Outer skin for the front half of a driverless carrier; 50 a year, no budget for moulds. Datum: vehicle middle, nose to -y, heights from the floor.
- Follows the top cover's edge: 450 wide, nose at y = -340 bowed on radius 356, corners radius 30. Meets the rear skin at y = 0.
- Slides in from the front under the cover, into side gaps 2 high at 382 to 384, from x = ±188 outward. The cover lies loose until both skins are in. M4 screws pass down at x = ±200, y = -25 and -210.
- M5 threads in the welded frame at x = ±223, y = -125, height 54; they may be 0.5 off.
- Scanner axis at y = -282, beam at 150; it needs 250 degrees of free view. Its status digit, 8 x 12, shows forward at 194. Behind the scanner stands the frame's bulkhead, its front face at y = -118, out to x = ±222.
- Lamps, 40 across, at y = 0, height 335.
- Floor clearance 20 at least. Knocks from feet and trolleys; wet mopping.

Without a mould, this is sheet work: 2 mm DC01, laser-cut, folded, rolled to the two radii and powder coated. The 2 mm fills the gap under the cover. Powder adds up to 0.1 on each face, so the coated flanges lift the loose cover's edges by up to 0.2; it is screwed down last. Steel stands trolley knocks better than aluminium of that thickness. It weighs about 5.4 kg.

The top edge folds in on both straight sides as flanges 35 wide. They stop at y = -230, before the corners begin, with a 2 mm relief cut so that the fold doesn't tear the rolled part.

The scanner looks through a slot from 128 to 168 high that runs round the nose to y = -113 on each side. That alone gives about 254 degrees; the bulkhead's edges leave about 253. A longer slot would show no more, and the skirt below hangs only on the sheet left between slot and seam.

The skirt ends 25 above the floor. Its screw holes are 6.6 for M5, to take up the frame's scatter. A 32 x 16 window shows the digit, and half-round notches at the seam clear the lamps.

The part in build123d (millimetres):

```python
"""Front shell. Origin: the middle of the seam, at the skirt's edge."""

import math
from build123d import *

LENGTH, WIDTH = 680, 450
SKIRT_Z, TOP_Z = 25, 388
BOW_ANGLE, CORNER_R = 36, 30  # half the arc of each bowed end, and the corner beside it
CORNER_FLAT = 4  # straight between the two rolled radii
BOW_SIN, BOW_COS = math.sin(math.radians(BOW_ANGLE)), math.cos(math.radians(BOW_ANGLE))
BOW_R = (WIDTH / 2 - CORNER_FLAT * BOW_COS - CORNER_R * (1 - BOW_SIN)) / BOW_SIN
SIDE_END = LENGTH / 2 - BOW_R * (1 - BOW_COS) - CORNER_FLAT * BOW_SIN - CORNER_R * BOW_COS
SHELL_T, COVER_T, SEAM = 2, 4, 1
SHELL_H = TOP_Z - COVER_T - SKIRT_Z
LIP_W, LIP_END, LIP_RELIEF = 35, 230, 2  # the shells' top flanges
SLOT_Z, SLOT_H, SLOT_END, SLOT_R = 148, 40, 113, 6
WINDOW_Z, WINDOW_W, WINDOW_H = 196, 32, 16
DOME_Z = 335
DOME_NOTCH = 42
SKIRT_SCREW_Y, SKIRT_SCREW_Z = 125, 54
SKIRT_HOLE = 6.6
TOP_SCREW_X, TOP_SCREW_Y = 200, (25, 210)
TOP_SCREWS = [(s * TOP_SCREW_X, e * y) for s in (1, -1) for e in (-1, 1) for y in TOP_SCREW_Y]
CLEAR = {3: 3.4, 4: 4.5, 5: 5.5, 6: 6.6}
UP = (0, 0, 1)
HANG = (Align.CENTER, Align.CENTER, Align.MAX)


def fold(edge, outward, rise, length, high, t):
    """A flange folded square at an inside radius of t. edge: the middle of the flat's edge, on its outer face."""
    outward, rise = Vector(outward), Vector(rise)
    with BuildSketch(Plane(Vector(edge) + rise * 2 * t, x_dir=outward, z_dir=outward.cross(rise))) as section:
        Circle(2 * t)
        Circle(t, mode=Mode.SUBTRACT)
        Rectangle(2 * t, 2 * t, align=(Align.MIN, Align.MAX), mode=Mode.INTERSECT)
        with Locations((t, 0)):
            Rectangle(t, high - 2 * t, align=(Align.MIN, Align.MIN))
    extrude(section.sketch, amount=length / 2, both=True)


def holes(plane, points, d, depth):
    """Holes of diameter d that go from the plane into the piece."""
    with Locations(*[plane.location * Pos(*p) for p in points]):
        Cylinder(d / 2, depth, align=HANG, mode=Mode.SUBTRACT)


def end_outline(inset=0):
    """The plan of one half of the body, from the seam round the nose."""
    with BuildSketch() as plan:
        with BuildLine():
            side = Line((WIDTH / 2 - inset, 0), (WIDTH / 2 - inset, -SIDE_END))
            corner = JernArc(side @ 1, side % 1, CORNER_R - inset, BOW_ANGLE - 90)
            flat = PolarLine(corner @ 1, CORNER_FLAT, direction=corner % 1)
            mirror([side, corner, flat], about=Plane.YZ)
            JernArc(flat @ 1, flat % 1, BOW_R - inset, -2 * BOW_ANGLE)
            Line((inset - WIDTH / 2, 0), side @ 0)
        make_face()
    return plan.sketch


with BuildPart() as shell:
    extrude(end_outline(), amount=SHELL_H, dir=UP)
    extrude(end_outline(SHELL_T), amount=SHELL_H, dir=UP, mode=Mode.SUBTRACT)
    with BuildSketch(Plane.YZ):
        Rectangle(SEAM, 2 * SHELL_H)
        with Locations((-SLOT_END, SLOT_Z - SKIRT_Z)):
            RectangleRounded(LENGTH / 2, SLOT_H, SLOT_R, align=(Align.MAX, Align.CENTER))
        with Locations((0, DOME_Z - SKIRT_Z)):
            Circle(DOME_NOTCH / 2)
        with Locations((-SKIRT_SCREW_Y, SKIRT_SCREW_Z - SKIRT_Z)):
            Circle(SKIRT_HOLE / 2)
        with Locations((0, SHELL_H)):
            Rectangle(LIP_END, 4 * SHELL_T, align=(Align.MAX, Align.CENTER))
        with Locations((-LIP_END - LIP_RELIEF / 2, SHELL_H)):
            SlotCenterToCenter(4 * SHELL_T, LIP_RELIEF, rotation=90)
    extrude(amount=WIDTH, both=True, mode=Mode.SUBTRACT)
    for s in (1, -1):
        fold((s * WIDTH / 2, -(LIP_END + SEAM / 2) / 2, SHELL_H - 2 * SHELL_T), UP, (-s, 0, 0), LIP_END - SEAM / 2, LIP_W, SHELL_T)
    holes(Plane.XY.offset(SHELL_H), [p for p in TOP_SCREWS if p[1] < 0], CLEAR[5], SHELL_T)
    with BuildSketch(Plane.XZ):  # window for the scanner's status digit
        with Locations((0, WINDOW_Z - SKIRT_Z)):
            SlotOverall(WINDOW_W, WINDOW_H)
    extrude(amount=LENGTH, mode=Mode.SUBTRACT)

result = shell.part
```
